- A round plastic cap closes an opening in a robot's cast lower arm. This piece keeps dust and splashes out of the joint.
- The arm's face is flat and milled. The opening is 177 mm across at its mouth.
- Six M5 screws on a 195 mm circle hold the cap. It rests on a pad round each screw, 9 mm across, and the pads fix the gap at 2 mm.
- The cap's wall stands over the ring from 176 to 182 mm diameter; outside it is only a thin brim.
- The cap is flexible and must not be bowed between its screws.
- It stays on the arm when the cap comes off. 1,000 a year.

A thin plastic cap with screws about 100 mm apart cannot press solid rubber evenly. Closed-cell foam closes the gap with little force and still keeps water out.

It is 3 mm thick and is squeezed by a third, to the 2 mm that the pads set. The ring runs from 177 to 185 mm diameter, 4 mm wide. Its inner edge meets the mouth of the opening. Its outer edge stays 0.5 mm clear of the pads, so no hole is needed. It lies mostly under the cap's wall, the stiffest place to press from.

The ring is die cut from sheet and glued to the arm.

The model, in build123d:

```python
"""Cap gasket."""

from build123d import *

FOAM_T = 3
FOAM_W = 4
CAP_D = 208
SHELL = 3
BRIM = 13


def inset(sketch, amount):
    with BuildSketch() as smaller:
        add(sketch)
        offset(amount=-amount)
    return smaller.sketch


def disc(d):
    with BuildSketch() as sketch:
        Circle(d / 2)
    return sketch.sketch


rim = disc(CAP_D)

with BuildPart() as gasket:
    with BuildSketch():
        add(inset(rim, BRIM - SHELL / 2))
        add(inset(rim, BRIM - SHELL / 2 + FOAM_W), mode=Mode.SUBTRACT)
    extrude(amount=FOAM_T)

result = gasket.part
```
